Please design the large gear of the wrist stage in a palletizing robot. It sits on the hollow input sleeve of the wrist's gearbox and is driven by a pinion of 27 teeth, module 2, 20°, 20.5 mm wide, at 100 mm centre distance.

Measure from the sleeve's end face. The pinion's teeth run from 1.5 to 22 mm. The sleeve has a centring rim, 64 mm in diameter and 8 high, and six M6 threads on an 86 mm circle. A ball bearing, 60 × 78 × 10, supports the far side of the gear; it begins at 22 mm, and so does the fixed housing round it, out to 98 mm across. A cable tube of 45 mm stands still relative to the gearbox's output and passes through the middle. The pinion brings 32 N m at peak, and the gear reaches about 1,160 rpm in both directions, in grease. We build 300 robots a year.

A centre distance of 100 mm at module 2 makes 100 teeth in all, so this gear has 73. The pinion's 32 N m acts at a 27 mm radius: 1,190 N on the teeth, or about 75 MPa at the root over the 18.5 mm of face that the two gears share. Wear at constant reversals matters more, so it is 16MnCr5, hobbed and case-hardened, with recess and hub ground to run true.

A 64 mm recess, 10 deep, fits over the sleeve's rim. The rim is only 8 high, so the gear seats on its face and not on the rim. Six countersunk M6 screws hold it. Their heads must be flush, since the fixed housing stands only 2 mm above them.

On the far side a 66 mm collar rises 2 mm, so the bearing's inner ring rests on it and the outer ring stays clear. A 60 mm hub, 10 long, carries the ring. The bore is 49 mm and leaves 2 mm round the cable tube.

The part in build123d (millimetres):

```python
"""Wrist centre gear."""

import math
from collections import namedtuple
from build123d import *

Holes = namedtuple("Holes", "places d depth thread sink pitch", defaults=(0, 0, 0))
Bolts = namedtuple("Bolts", "count size circle start", defaults=(0,))
Stage = namedtuple("Stage", "module pinion wheel width pinion_width pilot bolts sleeve_d sleeve_bore bearing")


def polar(radius, angle, about=(0, 0)):
    return about[0] + radius * math.cos(math.radians(angle)), about[1] + radius * math.sin(math.radians(angle))


def up(z, x=0, y=0):
    return Location((x, y, z))


def around(place, bolts):
    return [place * Pos(*polar(bolts.circle / 2, bolts.start + k * 360 / bolts.count)) for k in range(bolts.count)]


CLOSE_FIT = 0.02
LEAD = 1
PITCH = {3: 0.5, 4: 0.7, 5: 0.8, 6: 1, 8: 1.25, 10: 1.5, 12: 1.75, 16: 2, 18: 1, 20: 2.5, 25: 1.5, 32: 1.5, 36: 2, 40: 1.5}  # M18, and all from M25, are fine
SUNK_HEADS = {6: (13.44, 4), 8: (17.92, 5)}  # ISO 10642: head, key
CLEARANCE = {5: 5.5, 6: 6.6, 8: 9, 10: 11, 12: 13.5, 16: 17.5}
WRIST_STAGE = Stage(2, 27, 73, 20, 20.5, 64, Bolts(6, 6, 86), 104, 49, (60, 78, 10))
BACKLASH = 0.1
GEAR_PILOT = 10
GEAR_SHOULDER = 2


def gear_holes(stage):
    return [Holes(around(up(stage.width), stage.bolts), CLEARANCE[stage.bolts.size], stage.width + 1, sink=round(SUNK_HEADS[stage.bolts.size][0] + 0.1, 1))]


def gear_blank(stage):
    """A centre gear has a recess for the reducer's input sleeve, and a hub for the bearing in the housing."""
    tip, bore, hub, shoulder = stage.module * (stage.wheel + 2) / 2, stage.sleeve_bore / 2, (stage.bearing[0] + CLOSE_FIT) / 2, stage.width + GEAR_SHOULDER
    end, collar = shoulder + stage.bearing[2], stage.bearing[0] / 2 + 3
    return [(stage.pilot / 2, 0, LEAD), (tip, 0, 0), (tip, stage.width, 0), (collar, stage.width, 0), (collar, shoulder, 0), (hub, shoulder, 0), (hub, end, LEAD),
            (bore, end, 0.5), (bore, GEAR_PILOT, 0), (stage.pilot / 2, GEAR_PILOT, 0)]


def chamfered(profile):
    """The points of a turned profile, with its chamfers."""
    points = []
    for k, (radius, height, size) in enumerate(profile):
        corner = Vector(radius, height)
        ways = [(Vector(*other[:2]) - corner).normalized() for other in (profile[k - 1], profile[(k + 1) % len(profile)])]
        points += [corner + way * size for way in ways] if size else [corner]
    return [(point.X, point.Y) for point in points]


def section(profile):
    """The sketch of a turned profile, to be revolved about z."""
    with BuildSketch(Plane.XZ) as sketch:
        Polygon(*chamfered(profile), align=None)
    return sketch.sketch


def turned(*points, arc=360):
    with BuildPart() as body:
        revolve(section([(*point, 0) for point in points]), Axis.Z, arc)
    return body.part


def hole_cutters(patterns):
    """Drilled holes with their points; threads at the major diameter."""
    cutters = []
    for holes in patterns:
        radius = holes.d / 2
        drill = radius - (holes.pitch or PITCH[holes.d]) / 2 if holes.thread else radius
        points = [(0, -holes.depth - 0.6 * drill), (drill, -holes.depth)]
        points += [(drill, -holes.thread), (radius, -holes.thread)] if holes.thread else []
        points += [(radius, radius - holes.sink / 2), (holes.sink / 2 + 1, 1)] if holes.sink else [(radius, 1)]
        cutter = turned(*points, (0, 1))
        cutters += [place * cutter for place in holes.places]
    return cutters


def gear_outline(module, teeth):
    """Involute spur teeth of 20 degrees, one of them on +x."""
    pitch, pressure = module * teeth / 2, math.radians(20)
    base, root, tip = pitch * math.cos(pressure), pitch - 1.25 * module, pitch + module

    def half(radius):
        roll = math.acos(min(1, base / radius))
        return math.degrees((math.pi * module / 2 - BACKLASH) / (2 * pitch) + math.tan(pressure) - pressure - math.tan(roll) + roll)

    flank = [max(base, root), pitch, tip]
    with BuildLine() as tooth:
        for hand in (-1, 1):
            ThreePointArc(*[polar(r, hand * half(r)) for r in flank])
            if base > root:
                Line(polar(root, hand * half(root)), polar(base, hand * half(base)))
        ThreePointArc(*[polar(tip, hand * half(tip)) for hand in (-1, 0, 1)])
        ThreePointArc(polar(root, half(root)), polar(root, 180 / teeth), polar(root, 360 / teeth - half(root)))
    with BuildSketch() as sketch:
        make_face([edge.rotate(Axis.Z, k * 360 / teeth) for k in range(teeth) for edge in tooth.edges()])
    return sketch.sketch


STANDING = (Align.CENTER, Align.CENTER, Align.MIN)
stage = WRIST_STAGE

with BuildPart() as gear:
    extrude(gear_outline(stage.module, stage.wheel), amount=stage.width)
    Cylinder(stage.sleeve_d / 2, stage.width, align=STANDING, mode=Mode.SUBTRACT)
    revolve(section([(min(r, stage.sleeve_d / 2), z, chamfer_) for r, z, chamfer_ in gear_blank(stage)]), Axis.Z)
    add(hole_cutters(gear_holes(stage)), mode=Mode.SUBTRACT)

result = gear.part
```
